A 21 mm conduit runs along the top of a robot's elbow and is held there by a steel clip. The clip needs a firm seat.

Datum: the elbow's axis, with x along the forearm and z up. The elbow offers two round bosses of 16 mm, tapped M5, at x 0 and 40, with their tops at z 84. The clip has one M5 hole, over the first boss; it holds the conduit 19.5 mm to the side and 12 mm above its seat. Allow 50 N of pull from the conduit in any direction.

When the forearm folds back, a bridge of the upper arm passes 114 mm from the elbow's axis, across the whole width. The upper arm's cheeks stand 58 mm to either side. Shop air with metal dust. One per robot, 50 a year.

The clip's eye reaches out past a 16 mm boss, so the bracket gives it a wider seat, and spans both bosses so that it can't turn itself. The clip still has only one screw, whose grip alone keeps it from twisting: 50 N along the conduit, 19.5 mm to the side, make 0.98 N m, against about 0.1 × 5000 N × 3.5 mm = 1.75 N m from a well-tightened M5. It is a shallow channel of 3 mm S235, laser-cut and bent twice, 68 mm long and 84 wide.

Two 5.5 mm holes, 40 mm apart, match the bosses. One screw holds the bracket alone; the other passes through the clip as well.

The edges are bent up to a height of 17 mm and stiffen the plate along the conduit. The passing bridge limits them: their far corner lies √(48² + 101²) = 112 mm from the elbow's axis, 2 mm inside its path. Edges 5 mm higher would reach 116 and strike it.

The conduit itself does not clear the bridge. Its top lies at z 84 + 3 + 12 + 10.5 = 109.5, so over the bracket's front end it is √(48² + 109.5²) = 120 mm from the elbow's axis, 6 mm into the bridge's path, and would be crushed against the plate. The bosses leave no room to lower it. The designer of the robot's control is therefore asked for a limit that holds whenever the conduit is fitted, in teaching too: the elbow must stop where the forearm is in line with the upper arm, with the bridge still behind the elbow and not over it. The forearm may fold back further only with the conduit taken off the arm, since a loose one could still be caught.

At 50 N the stress is negligible, and the gauge is chosen for stiffness. The bracket is powder coated.

The model, in build123d:

```python
"""Conduit bracket. Low enough to pass the upper arm's bridge when the forearm folds over backward."""

import math
from build123d import *

CLEAR = {3: 3.4, 4: 4.5, 5: 5.5, 6: 6.6, 8: 9, 10: 11}  # ISO 273, medium
STANDING = (Align.CENTER, Align.CENTER, Align.MIN)
CUT = Mode.SUBTRACT


def side(x):
    """The plane at x, for sketches in (y, z); it looks to +x."""
    return Plane.YZ.offset(x)


def closed(arcs):
    """The face inside a round of corners and arcs, each (start, middle, end), which straight lines link."""
    edges = []
    for (start, middle, end), following in zip(arcs, arcs[1:] + arcs[:1]):
        if (end - start).length > 1e-6:
            edges.append(Edge.make_three_point_arc(start, middle, end))
        if (following[0] - end).length > 1e-6:
            edges.append(Edge.make_line(end, following[0]))
    face = Face(Wire(edges))
    return face if face.normal_at().Z > 0 else -face


def outline(points):
    """The face through corners (u, v), or (u, v, radius) where they are rounded."""
    arcs = []
    for before, here, after in zip([points[-1], *points], points, [*points[1:], points[0]]):
        p, radius = Vector(*here[:2]), here[2] if len(here) > 2 else 0
        a, b = ((Vector(*q[:2]) - p).normalized() for q in (before, after))
        half = math.radians(a.get_angle(b)) / 2
        run, sag = radius / math.tan(half), radius / math.sin(half) - radius
        arcs.append((p + a * run, p + (a + b).normalized() * sag if radius else p, p + b * run))
    return closed(arcs)


def folded(points, t):
    """Section of bent sheet that lies to the left of the points. A bend has an inside radius of t, or that of (u, v, radius)."""
    line = [Vector(*p[:2]) for p in points]
    normals = [Vector(a.Y - b.Y, b.X - a.X).normalized() for a, b in zip(line, line[1:])]
    near, far = [], []
    for point, p, m, n in zip(points, line, normals[:1] + normals, normals + normals[-1:]):
        q, turn, r = p + (m + n) * (t / (1 + m.dot(n))), m.cross(n).Z, point[2] if len(point) > 2 else t
        radii = (0, 0) if abs(turn) < 1e-9 else (r + t, r) if turn > 0 else (r, r + t)
        near.append((p.X, p.Y, radii[0]))
        far.append((q.X, q.Y, radii[1]))
    return outline(near + far[::-1])


def rod(d, z0, z1, at=Location(), mode=Mode.ADD):
    """A round from z0 to z1 along the z axis of one place or of several."""
    with Locations(*[place * Pos(0, 0, min(z0, z1)) for place in (at if isinstance(at, list) else [at])]):
        Cylinder(d / 2, abs(z1 - z0), align=STANDING, mode=mode)


def bore(d, z0, z1, at=Location()):
    rod(d, z0, z1, at, CUT)


SKIN = 3
ELBOW_TOP = 84
CLAMP_X = (0, 40)
CLAMP_SCREWS = [Pos(x, 0, ELBOW_TOP) for x in CLAMP_X]

with BuildPart() as part:
    extrude(side(CLAMP_X[0] - 20) * folded([(-42, ELBOW_TOP + 17), (-42, ELBOW_TOP), (42, ELBOW_TOP), (42, ELBOW_TOP + 17)], SKIN), CLAMP_X[1] + 28)
    bore(CLEAR[5], 0, SKIN, CLAMP_SCREWS)

result = part.part
```
